The plate joins an actuator's belt housing to its barrel and gearmotor. Datum: screw axis, x toward the motor, z = 0 on the belt side.

Below:
- housing, x −37 to 110, 72 wide; M5 screws at x −12 and 87, y ±30, 9 deep; 4 mm dowels at (−32.5, 0) and (37.5, 31.5), 6 deep
- belt, 50 wide, and screw pulley's rim, rising to z = 2; motor pulley's 43 mm flange to 3.5, its 25 mm hub to 7

Above:
- 70 mm square cap, pilot 39.94 × 2, four M6 screws from below on a 52 mm square
- gearbox at x = 75: 62 mm square, pilot 50 × 3, four M5 on a 70 mm circle from below; it shifts ±1.5 mm to tension the belt
- tensioning bolt between them, axis 6.5 above the plate; its spanner needs 11 mm round that axis

Pull: 5.9 kN, housing to barrel. 240 a year.

Many features must agree with two axes, so the plate is milled from 6061-T6 with every hole from the underside in one set-up; black anodised.

It is 12 mm thick. A 54 mm wide relief, 3 deep, gives the belt 2 mm at each side and the screw pulley 1 mm above. The screw heads are sunk 9 mm, so they lie above that relief. This leaves 3 mm under each M6 head: 1,470 N over π × 10 × 3 mm² is 16 MPa in shear.

The gearbox's pilot slides in a slot 50.2 mm wide with 3 mm of travel, and its screws have slots of the same travel with seats for washers. The cap's pilot sits in a plain 40 mm hole.

The spanner needs 4.5 mm more than the bolt's height. A well 9 × 31 mm and 4.5 deep, between cap and gearbox, provides it and still leaves 4.5 mm over the relief.

The model, in FreeCAD:

```python
"""Case plate."""

import math
import FreeCAD as App
import Part
from FreeCAD import Vector

CLEAR = {3: 3.4, 4: 4.5, 5: 5.5, 6: 6.6}
COUNTERBORE = {3: (6, 3.2), 4: (8, 4.5), 5: (9.5, 5.5), 6: (11, 6.5)}  # diameter, depth
CASE_BACK = -37
CASE_FRONT = 110
CASE_W = 72
CASE_R = 2
MOTOR_X = 75
POCKET_W = 54
CASE_L = CASE_FRONT - CASE_BACK
CASE_SCREW_OUT = 12
CASE_SCREW_Y = 30
DOWEL_D = 4
DOWEL_FIT = 0.02
CASE_SCREWS = [(x, y) for x in (-CASE_SCREW_OUT, MOTOR_X + CASE_SCREW_OUT) for y in (-CASE_SCREW_Y, CASE_SCREW_Y)]
CASE_DOWELS = [(CASE_BACK + 4.5, 0), (MOTOR_X / 2, (CASE_W + POCKET_W) / 4)]
PLATE_T = 12
PLATE_SLOT, PLATE_RELIEF = 3, 3  # the gearbox's travel; the belt's room goes on into the plate
PLATE_SINK = PLATE_RELIEF + 6  # the screw heads lie above that room
REAR_PILOT = 40
BARREL_W = 70
TIE = 52
GEAR_FLANGE_W = 62
GEAR_PILOT = 50
GEAR_SCREWS = 70
GEAR_SLOT_W = GEAR_PILOT + 0.2
WASHER_SEAT = 10.5
JACK_Z = 6.5
SPANNER_ROOM = 11  # round the tensioning bolt's axis, for the jaws of an 8 mm open spanner
WELL_W, WELL_DEPTH = MOTOR_X - (GEAR_FLANGE_W + BARREL_W) / 2, SPANNER_ROOM - JACK_Z  # they dip into the plate between rear cap and gearbox
WELL_X, WELL_L = (BARREL_W + WELL_W) / 2, 2 * SPANNER_ROOM + WELL_W


def polar(r, degrees):
    return r * math.cos(math.radians(degrees)), r * math.sin(math.radians(degrees))


def circle_of(d, count=4, start=45, centre=(0, 0)):
    return [(centre[0] + x, centre[1] + y) for x, y in (polar(d / 2, start + 360 * i / count) for i in range(count))]


def square_of(side, centre=(0, 0)):
    return [(centre[0] + i * side / 2, centre[1] + j * side / 2) for i, j in ((1, 1), (-1, 1), (-1, -1), (1, -1))]


TENSION_SCREWS = circle_of(GEAR_SCREWS, centre=(MOTOR_X, 0))


def slot(start, end, width, height, z=0):
    """An upright slot between two arc centres."""
    a, b = Vector(*start, z), Vector(*end, z)
    along = (b - a).normalize() * (width / 2)
    side = Vector(-along.y, along.x, 0)
    outline = [
        Part.LineSegment(a - side, b - side),
        Part.Arc(b - side, b + along, b + side),
        Part.LineSegment(b + side, a + side),
        Part.Arc(a + side, a - along, a - side),
    ]
    return Part.Face(Part.Wire([c.toShape() for c in outline])).extrude(Vector(0, 0, height))


def travel_slot(centre, width, height):
    x, y = centre
    return slot((x - PLATE_SLOT / 2, y), (x + PLATE_SLOT / 2, y), width, height)


def holes(points, d, depth=PLATE_T):
    return [Part.makeCylinder(d / 2, depth, Vector(x, y, 0)) for x, y in points]


def sunk(points, d, depth=None):
    """A through hole with a counterbore from below for a cap screw at each point."""
    return holes(points, CLEAR[d]) + holes(points, COUNTERBORE[d][0], depth or COUNTERBORE[d][1])


part = Part.makeBox(CASE_L, CASE_W, PLATE_T, Vector(CASE_BACK, -CASE_W / 2, 0))
part = part.makeFillet(CASE_R, [e for e in part.Edges if e.BoundBox.ZLength > PLATE_T / 2])
part = part.cut(holes([(0, 0)], REAR_PILOT))
part = part.cut(travel_slot((MOTOR_X, 0), GEAR_SLOT_W, PLATE_T))  # guides the gearbox's pilot
part = part.cut([travel_slot(p, CLEAR[5], PLATE_T) for p in TENSION_SCREWS])  # the belt is tensioned in these
part = part.cut(slot((0, 0), (MOTOR_X, 0), POCKET_W, PLATE_RELIEF))
part = part.cut([travel_slot(p, WASHER_SEAT, PLATE_SINK) for p in TENSION_SCREWS])

# the spanner's well under the tensioning bolt
well_y = (WELL_L - WELL_W) / 2
part = part.cut(slot((WELL_X, -well_y), (WELL_X, well_y), WELL_W, WELL_DEPTH, PLATE_T - WELL_DEPTH))

part = part.cut(sunk(square_of(TIE), 6, PLATE_SINK))
part = part.cut(holes(CASE_SCREWS, 5))
part = part.cut(holes(CASE_DOWELS, DOWEL_D + DOWEL_FIT))

result = part.removeSplitter()
Part.show(result)
```
